Three planet gears in a drum motor turn on pins that stand still. The part that holds them also joins the motor to its stub shaft. Measure from the shaft's shoulder, toward the motor.

- Stub shaft: 30.04 mm to 12, then 28.04 mm to 24; key 8 x 7 x 20, from 2 to 22.
- Planets: 29 mm across, between 25 and 38, at 22.5 mm radius, on hardened pins 8 x 28 that end at 42.
- Sun: 20 mm across, on the axis, from 25 onward.
- Gear cover: flat face at 38, taking the pins' ends. Three M6 screws at 27 mm radius, midway between the pins, reach 10.5 mm past that face.
- Ring gear: turns outside, 70.4 mm over its tooth tips.

Belt tension bends the joint with 127 Nm. At starting the key sees up to 59 Nm and each pin 1.1 kN. It all runs in oil. 1,500 a year.

The motor's weight and the belt's bending have to get past three turning planets, so the carrier has three posts between them, in one piece with the body. Bending pulls the worst post screw with 2 x 127 / (3 x 0.027) = 3.1 kN, well inside an M6 class 8.8 preload. Each post has 12.5 mm of full thread.

It is turned from C45 and milled. The planets' rooms are 31 mm bores, 13 mm deep, which leave 1 mm round the teeth; what remains between 40 and 68 mm diameter is the posts. Their outside clears the ring gear by 1.2 mm a side.

The pin holes are 7.97 mm, so that they grip the pins over 11 mm. They are reamed in one set-up, because their spacing sets how the planets share the load.

The shaft bore steps from 30 to 28 mm at 12.5 mm, so the shaft slides half way before it grips. The keyway points at a post, away from the pin holes.

The part in build123d (millimetres):

```python
"""Fixed carrier."""

import math
from build123d import *

HOUSING_IN = 36
SHAFT_D = 30
PILOT_D = 28
BIG_KEY = (8, 7, 20, 4, 3.3)
TIGHT = 0.03
MODULE = 1
RING_TEETH = 72
SUN_2 = 18
PLANETS = 3
PLANET_2 = (RING_TEETH - SUN_2) // 2
ORBIT_2 = MODULE * (SUN_2 + PLANET_2) / 2
CELL = 13
PIN_D = 8
PIN_HOLE = PIN_D - TIGHT
FIXED_CARRIER_D, FIXED_CARRIER_L, POST_R, PLANET_ROOM = 68, 25, 27, 31
POST_BORE = 40
FIXED_CARRIER_AT = HOUSING_IN + 5
STAGE_2_AT = FIXED_CARRIER_AT + FIXED_CARRIER_L


class R(float):
    """A corner that is rounded; a plain number is a chamfer."""


def section(points):
    """Half section of a round piece, from corners (diameter, z) or (diameter, z, chamfer)."""
    with BuildSketch() as half:
        Polygon(*[(p[0] / 2, p[1]) for p in points], align=None)
        for d, z, size in [p for p in points if len(p) == 3]:
            (fillet if isinstance(size, R) else chamfer)(half.vertices().sort_by_distance((d / 2, z))[0], size)
    return Plane.XZ * half.face()


def polar(r, angle):
    return r * math.cos(math.radians(angle)), r * math.sin(math.radians(angle))


def spaced(count, first=0):
    return [first + 360 * i / count for i in range(count)]


def hub_keyway(bore, key):
    with BuildSketch() as way:
        Rectangle(bore / 2 + key[4], key[0], align=(Align.MIN, Align.CENTER))
    return way.face()


def blind(d, depth, drill, drilled):
    """A tapped hole under z = 0: the thread, the drilled hole below it, and the drill's point."""
    return revolve(section([(0, 0), (d, 0), (d, -depth), (drill, -depth), (drill, -drilled), (0, -drilled - 0.18 * drill)]), Axis.Z, mode=Mode.PRIVATE)


M6_POST = (6, 12.5, 5, 15.5)
ANGLES_2 = spaced(PLANETS, 60)
PINS_2 = [polar(ORBIT_2, a) for a in ANGLES_2]
POST_PLACES = [polar(POST_R, a) for a in spaced(PLANETS)]
STUB_TIP = STAGE_2_AT - 1
POST_TOP, CARRIER_STEP = FIXED_CARRIER_L + CELL, (STUB_TIP - FIXED_CARRIER_AT) / 2 + 0.5
FIXED_CARRIER = [(SHAFT_D, 0, 0.5), (FIXED_CARRIER_D, 0, 1), (FIXED_CARRIER_D, POST_TOP), (POST_BORE, POST_TOP), (POST_BORE, FIXED_CARRIER_L),
                 (PILOT_D, FIXED_CARRIER_L), (PILOT_D, CARRIER_STEP), (SHAFT_D, CARRIER_STEP)]

with BuildPart() as carrier:
    revolve(section(FIXED_CARRIER), Axis.Z)
    extrude(hub_keyway(SHAFT_D, BIG_KEY), FIXED_CARRIER_L, mode=Mode.SUBTRACT)
    with Locations(*[(*p, POST_TOP) for p in PINS_2]):
        CounterBoreHole(PIN_HOLE / 2, PLANET_ROOM / 2, CELL)  # the planets' rooms leave three posts
    with Locations(*[(*p, POST_TOP) for p in POST_PLACES]):
        add(blind(*M6_POST), mode=Mode.SUBTRACT)

result = carrier.part
```
